This lever raises one rear corner of a slope mower's deck, about 110 kg in all on four such corners. From its frame pivot, the deck's pivot lies 240 mm away, 31 degrees below the horizontal toward the rear; both turn on 16 mm screws in bushes of 22 mm outside diameter. Straight above the frame pivot, a 10 mm pin at 100 mm drives the front lever through a tie rod, and another at 154 mm takes the actuator. The actuator pushes with up to 3,000 N through a fork 10.2 mm wide and 20 mm deep behind its pin. The lever swings 21 degrees down and 17 up from this position, in dirt and wet. 400 a year.

All four pivots are parallel, so the lever can be a flat plate. The actuator's fork sets its thickness: 8 mm leaves about 1 mm on each side.

The worst case is a jammed deck with the actuator at full force. At the frame pivot, where the plate is 52 mm wide less the 22 mm bush hole, 3,000 × 154 / 3,330 = 139 MPa. S355 leaves a factor of 2.5.

The outline tapers with the bending moment, from a 26 mm radius at the frame pivot to 21 mm at the deck and 12 mm at the actuator. The fork sets this last radius: with 14 mm, at the top of the lift, the limb's rear edge runs 0.1 mm into the lower corner of the fork's floor, which is 28 mm high, and the pin's play can add 0.2 mm. 12 mm leaves over 1 mm there. A 20 mm fillet eases the corner between the two limbs.

The outline is laser cut. The bush holes are then reamed for a press fit and the 10.2 mm pin holes drilled, since a laser-cut edge is too rough for either.

The part in FreeCAD (millimetres):

```python
"""Rear lift arm."""

import math
import FreeCAD as App
import Part
from FreeCAD import Vector

ARM_L = 240
ARM_ANGLE = 31
ARM_T = 8
ARM_TIP = (ARM_L * math.cos(math.radians(ARM_ANGLE)), -ARM_L * math.sin(math.radians(ARM_ANGLE)))
TIE_R = 100
CRANK_R = 154
BUSH = (16, 22, 16, 28, 3)
PIN_HOLE = 10.2


def polar(r, degrees):
    return Vector(r * math.cos(math.radians(degrees)), 0, r * math.sin(math.radians(degrees)))


def loop(wheels):
    """The outline of a belt round (x, z, radius) wheels that are listed anticlockwise."""
    runs = []
    for (ax, az, ar), (bx, bz, br) in zip(wheels, wheels[1:] + wheels[:1]):
        out = math.degrees(math.atan2(bz - az, bx - ax) - math.acos((ar - br) / math.hypot(bx - ax, bz - az)))
        runs.append((out, Vector(ax, 0, az) + polar(ar, out), Vector(bx, 0, bz) + polar(br, out)))
    edges = []
    for (x, z, r), (start, _, a), (end, b, c) in zip(wheels, runs[-1:] + runs, runs):
        middle = Vector(x, 0, z) + polar(r, start + (end - start) % 360 / 2)
        edges += [Part.Arc(a, middle, b).toShape(), Part.LineSegment(b, c).toShape()]
    return Part.Wire(edges)


crank = CRANK_R
holes = [((0, CRANK_R), PIN_HOLE)]

belts = []
for far, radius in ((ARM_TIP, 21), ((0, crank), 12)):  # 12 clears the floor of the actuator's fork
    face = Part.Face(loop([(0, 0, 26), (*far, radius)]))
    belts.append(face.translated(Vector(0, -ARM_T / 2, 0)).extrude(Vector(0, ARM_T, 0)))
arm = belts[0].fuse(belts[1]).removeSplitter()

corner = min(arm.Edges, key=lambda e: e.CenterOfMass.distanceToPoint(Vector(26, 0, 15)))
arm = arm.makeFillet(20, [corner])

for (x, z), d in [((0, 0), BUSH[1]), (ARM_TIP, BUSH[1]), ((0, TIE_R), PIN_HOLE), *holes]:
    arm = arm.cut(Part.makeCylinder(d / 2, ARM_T, Vector(x, -ARM_T / 2, z), Vector(0, 1, 0)))

result = arm
Part.show(result)
```
